Joins a servo motor's shaft to the input of a reducer and carries the rotating stack between them. Heights from the face that the stack rests against, positive toward the motor.

- Shaft: 14 mm, 5 x 5 key to DIN 6885, end screw and washer from behind.
- Coupling ring: 27 bore, two opposite lugs 7.98 wide and 3 high reaching back past the datum, between 15 and 17.5 from the axis, at right angles to the key.
- Cam: 26.4 bore, up to +11.2, floating 0.2 each way.
- Washer: 26.2 bore, 1 thick, on the cam.
- Circlip for a 26 shaft, 1.2 thick, holds the stack against 230 N.
- Torque 3.8 Nm at most.
- Room: from -8 to +20.

The stack's bores set a 26 journal, and the lugs need a wider collar, so this is a stepped sleeve turned from C45 bar. Bore and journal are cut in one chucking to run true. The slots are milled and the keyway broached.

The collar is 35 across, level with the outside of the lugs, and 3.5 thick, so the 3 mm lugs stay inside it. Its two slots are 8 wide and open outward.

The bore is 14 for the shaft, and the keyway reaches 16.3 over it. That leaves 3.4 mm from the keyway's corners to the journal and about 2.8 under the circlip's groove. A key along the full 20.2 length, standing 2 mm out of the shaft, works at roughly 13 MPa.

The groove is 24.9 across and 1.3 wide, with its outer wall at +13.4, so the clip closes on the washer at +12.2.

The model, in OpenSCAD:

```openscad
// Hub, about Z with +Z toward the motor. The brief's datum, the collar's face under the stack, lies at z = -10.2.

$fn = 96;

EDGE = 0.3;  // broken edges and small lead-ins
LEAD_IN = 0.5;
HUB_D = 26;
HUB_END_Z = 6.5;
HUB_BACK_Z = HUB_END_Z - 20.2;
HUB_BORE = 14;  // H7, for the motor's shaft
KEY_W = 5;  // DIN 6885 keyway for a 5 x 5 key
KEY_OVER_BORE = 16.3;
CLIP_GROOVE_D = 24.9;  // DIN 471 groove for a 26 shaft
CLIP_GROOVE_W = 1.3;
CLIP_T = 1.2;
CAM_FACE_Z = 1;
WASHER_T = 1;
CLIP_Z = CAM_FACE_Z + WASHER_T;
COLLAR_D = 35;
COLLAR_Z = HUB_BACK_Z + 3.5;
SLOT_W = 8;
COLLAR_SLOT_ROOT = HUB_D / 2 + 0.1;
COLLAR_SLOT_R = 1.3;

eps = 0.01;
clip_top = CLIP_Z + CLIP_T;

// Half section: x is the radius, y the height.
module section() {
    difference() {
        polygon([
            [HUB_BORE / 2 + EDGE, HUB_BACK_Z],
            [COLLAR_D / 2 - EDGE, HUB_BACK_Z],
            [COLLAR_D / 2, HUB_BACK_Z + EDGE],
            [COLLAR_D / 2, COLLAR_Z - EDGE],
            [COLLAR_D / 2 - EDGE, COLLAR_Z],
            [HUB_D / 2, COLLAR_Z],
            [HUB_D / 2, HUB_END_Z - LEAD_IN],
            [HUB_D / 2 - LEAD_IN, HUB_END_Z],
            [HUB_BORE / 2 + EDGE, HUB_END_Z],
            [HUB_BORE / 2, HUB_END_Z - EDGE],
            [HUB_BORE / 2, HUB_BACK_Z + EDGE]
        ]);
        translate([CLIP_GROOVE_D / 2, clip_top - CLIP_GROOVE_W])
            square([HUB_D - CLIP_GROOVE_D, CLIP_GROOVE_W]);
    }
}

module keyway() {
    translate([0, -KEY_W / 2, HUB_BACK_Z - eps])
        cube([KEY_OVER_BORE - HUB_BORE / 2, KEY_W, HUB_END_Z - HUB_BACK_Z + 2 * eps]);
}

module collar_slot() {
    translate([COLLAR_SLOT_ROOT, -SLOT_W / 2, HUB_BACK_Z - eps])
        linear_extrude(COLLAR_Z - HUB_BACK_Z + 2 * eps)
            offset(r = COLLAR_SLOT_R) offset(delta = -COLLAR_SLOT_R)
                square(SLOT_W);
}

difference() {
    rotate_extrude() section();
    keyway();
    for (a = [90, 270])
        rotate(a) collar_slot();
}
```
